- The fitter's grip on a three-pole breaker: it makes three separate handles move as one.
- Datum: the handles' common axis, and the middle pole.
- Handles: each offers a lever 3.2 mm thick and 8.2 wide, ending at radius 12. They stand at −18, 0 and 18 mm along the axis.
- Swing: 46° to either side of upright.
- Breaker's front: flat, 2.5 mm above the axis, with a rounded hump that reaches radius 8.0 when the bar is upright.
- Each pole takes about 115 Nmm to switch on.
- The bar is pushed on by hand as the breaker's last piece and stays for life.
- The set is 54 mm wide, with other devices right beside it.
- V-0, touched in use; 20,000 a year.

Three levers have to be joined after the poles are riveted together, so the bar simply pushes onto their ends.

Each lever enters a slot 3.3 mm wide and 3.7 mm deep. A small rib on both walls overlaps the lever by 0.11 mm and crushes, which takes up the tolerance between three poles and leaves no rattle.

The bar spans radius 8.3 to 13.8. Its underside passes the hump with 0.3 mm to spare, and at the ends of the swing its lower edge stays 0.9 mm off the flat front. Switching three poles takes 3 × 115 / 13.8 = 25 N at the outer edge, an easy push for a finger.

It is 52 mm long, so 1 mm stays free at each end of the 54 mm set. The outer edges are rounded by 2.6 mm for the finger. Pockets beside the slots leave walls of 1.1 to 1.8 mm, so the grip doesn't sink. Glass-filled V-0 polyamide, injection moulded, keeps the bar from twisting between the poles.

The part in CadQuery (millimetres):

```python
"""Handle bar. z runs out along the levers, from the handles' axis."""

import math

import cadquery as cq

DRAFT, CRUSH = 0.5, 0.11
POLE = 18
POLES = (-POLE, 0, POLE)
DRUM_HALF = 4.1
BOTTOM, CEILING, TOP = 8.3, 12, 13.8
DEPTH = CEILING - BOTTOM

outline = cq.Sketch().rect(6.6, 52).vertices().fillet(0.8)
bar = (
    cq.Workplane("XY", origin=(0, 0, BOTTOM))
    .placeSketch(outline)
    .extrude(TOP - BOTTOM, taper=DRAFT)
)
profile = (
    cq.Workplane("XZ")
    .polyline([(-3.3, 8), (3.3, 8), (3.2, TOP), (-3.2, TOP)])
    .close()
    .extrude(27, both=True)
    .edges("|Y and >Z")
    .fillet(2.6)
)
bar = bar.intersect(profile)


def pockets(width, length, places):
    """Drafted pockets, open at the bottom, centred at these places along y."""
    return (
        cq.Workplane("XY", origin=(0, 0, BOTTOM))
        .pushPoints([(0, y) for y in places])
        .rect(width, length)
        .extrude(DEPTH, taper=DRAFT)
    )


bar = bar.cut(pockets(3.3, 2 * (DRUM_HALF + 0.1), POLES))
bar = bar.cut(pockets(3.2, 6.8, (-9, 9)))
bar = bar.cut(pockets(3.2, 1.4, (-24, 24)))

# crush ribs, widest at the pockets' ceiling; their backs are buried in the walls
rib_height, rib_half = 1.65 - (1.6 - CRUSH), 0.5
growth = DEPTH * math.tan(math.radians(DRAFT)) * math.hypot(rib_height, rib_half) / rib_half
tip = 1.6 - CRUSH - growth
back = tip + 2 * rib_height
ribs = cq.Workplane("XY", origin=(0, 0, CEILING))
for y in POLES:
    for side in (-1, 1):
        ribs = ribs.polyline(
            [(side * tip, y), (side * back, y - 2 * rib_half), (side * back, y + 2 * rib_half)]
        ).close()
ribs = ribs.extrude(-DEPTH, taper=DRAFT)

result = bar.union(ribs)
```
